This is the outer body of a benchtop instrument. It bears everything inside, up to 12 kg, on four feet. Datum: x from the centreline, rightward seen from behind; y forward from the back; z up from the bench.

- Lid: flat underside at z 276.5, front curving down at 37.5 inside radius, hinged at y −4, z 254. It must rest at its front.
- Rear panel: M5 screws, into clip nuts pushed onto this body, at x ±170, z 50, 151, 252.
- Inner rear wall: y 2 to 4, reaching x ±163.
- Front panel: between x ±178, ending at y 415.5.
- Sample bay: keep x<12, y>280, z<186 open, but for a 22 mm radius in its upper rear corner.
- Feet, below z 15: M5 clinch nuts at (±130,22), (−130,245), (130,375).
- Floor units: M4 clinch nuts at (32,60), (32,198), (32,350), (−140,184), (−75,184); pressed M4 studs at (−93,85), (−39,85), (−32,243), (−6,243), (−32,115), (−6,115).
- Spills land near (57,138) and must drain.
- A fan draws 28 m³/h in near (−80,225).

Wiped with 70% ethanol. 400 a year.

The body carries 12 kg with its top, front and back open, so it is one U of 2 mm aluminium, laser-cut, bent and powder-coated. Steel of equal weight would be 0.68 mm thick and about a ninth as stiff: (2.68/7.85)³ × 200/70 = 0.11.

The rear edges turn in as 17 mm flanges, which take the rear panel's screws and meet the inner wall edge to edge. The six screw holes end 3.25 mm from the bend, so they are drilled after bending, which would otherwise distort them.

The rim falls 1.5 mm between y 340 and y 20. Without that, the lid could touch first near its hinges and stand open at the front. The upper front corners have the lid's 37.5 mm radius.

Twelve 3 mm holes drain the floor. Eight slots of 50 × 4 mm let in the fan's air at about 5 m/s (0.0078 m³/s through 0.00157 m²). The left rear flange is slit twice.

CAD program (build123d, mm):

```python
"""Shell."""

from build123d import *

WIDTH, DEPTH, TOP = 375, 419, 279
T = 2  # sheet; the rear flanges' bends have an inside radius of one thickness
BEND = 2 * T
HALF, CORNER, UNDER = 180, 25, 15  # shell: half width, lower corners, underside
FLOOR = UNDER + T
BACK, FRONT = 2, 415.5  # outer faces of inner rear wall and front panel
LID_T = 2.5
NOSE = 40
RIM, RIM_FALL, RIM_LAND = TOP - LID_T, 1.5, 340  # the rim falls toward the hinges, so that the lid lands at its front
FLANGE_X = 163
BAY_X, BAY_Y, BAY_Z, BAY_R = 12, 280, 186, 22  # sample bay
PANEL_SCREWS = [(x, z) for x in (-170, 170) for z in (50, 151, 252)]
FEET = [(x, 22) for x in (-130, 130)] + [(-130, 245), (130, 375)]
CLEAR = {2.5: 2.9, 3: 3.4, 4: 4.5, 5: 5.5}
CLINCH = {4: (5.4, 7.9), 5: (6.4, 8.7)}  # shank, body
SIDE = 20
FLOOR_SCREWS = [(32, 60), (32, 198), (32, 350), (-140, 184), (-75, 184)]  # floor units held by clinch nuts
VALVE_REACH = 37
VALVE_X = SIDE - T - VALVE_REACH
FLOOR_SENSORS = [(VALVE_X, 243), (VALVE_X, 115)]
SENSOR_PITCH = 26
SELECTOR = (-66, 85)
SELECTOR_PITCH = 54
X, Y, Z = Vector(1, 0, 0), Vector(0, 1, 0), Vector(0, 0, 1)
BELOW = (Align.CENTER, Align.CENTER, Align.MAX)
CUT = Mode.SUBTRACT


def facing(way, *point):
    """A place whose z points that way; if that is level, its y points up."""
    return Plane(point, x_dir=X if abs(way.Z) == 1 else Z.cross(way), z_dir=way).location


def grid(centre, dx, dy=0):
    """Two or four points about a centre."""
    return [(centre[0] + x, centre[1] + y) for x in sorted({-dx / 2, dx / 2}) for y in sorted({-dy / 2, dy / 2})]


def upright(y):
    """Sketch plane in x and z."""
    return Plane.XZ.offset(-y)


def strip(plane, points, width, t=T, radii=None):
    """Bent sheet, by the corners of its middle line."""
    with BuildPart() as part:
        with BuildSketch(plane):
            with BuildLine():
                FilletPolyline(points, radius=radii or 1.5 * t)
            trace(line_width=t)
        extrude(amount=width, dir=plane.z_dir)
    return part.part


def bores(places, d, depth):
    """Holes in the open part, each down from a place on its surface."""
    with Locations(places):
        Cylinder(d / 2, depth, align=BELOW, mode=CUT)


SELECTOR_STUDS = grid(SELECTOR, SELECTOR_PITCH)
SENSOR_STUDS = [p for sensor in FLOOR_SENSORS for p in grid(sensor, SENSOR_PITCH)]

side, low = HALF - T / 2, UNDER + T / 2
with BuildPart() as shell:
    add(strip(upright(FRONT), [(-side, RIM), (-side, low), (side, low), (side, RIM)], FRONT - BACK - BEND, radii=CORNER - T / 2))
    fillet(shell.edges().filter_by(Axis.X).group_by(Axis.Z)[-1].group_by(Axis.Y)[-1], NOSE - LID_T)
    for s in (-1, 1):
        add(strip(Plane.XY.offset(UNDER + CORNER), [(s * side, 20), (s * side, BACK + T / 2), (s * FLANGE_X, BACK + T / 2)], RIM - UNDER - CORNER))
    with Locations([(-HALF, BACK, z) for z in (188, 215)]):  # the flange is split into tabs on this side
        Box(40, 2 * BEND, T, mode=CUT)
    with BuildSketch(Plane.YZ.offset(BAY_X)):
        with Locations((BAY_Y, BAY_Z)):
            RectangleRounded(DEPTH, TOP, BAY_R, align=(Align.MIN, Align.MAX))
    extrude(amount=-WIDTH, mode=CUT)
    with BuildSketch(Plane.YZ):
        Polygon((0, RIM - RIM_FALL), (20, RIM - RIM_FALL), (RIM_LAND, RIM), (0, RIM), align=None)
    extrude(amount=WIDTH, both=True, mode=CUT)
    bores([facing(-Y, x, BACK, z) for x, z in PANEL_SCREWS], CLEAR[5], T)
    bores([Pos(x, y, FLOOR) for x, y in FEET], CLINCH[5][0], T)
    bores([Pos(x, y, FLOOR) for x, y in FLOOR_SCREWS], CLINCH[4][0], T)
    bores([Pos(x, y, FLOOR) for x, y in SELECTOR_STUDS + SENSOR_STUDS], 4, T)
    with BuildSketch(Plane.XY.offset(UNDER)):
        with Locations((57, 138)), GridLocations(5, 5, 4, 3):  # drain
            Circle(1.5)
        with Locations((-80, 225)), GridLocations(9, 0, 8, 1):  # air inlet
            SlotOverall(50, 4, rotation=90)
    extrude(amount=T, mode=CUT)

result = shell.part
```
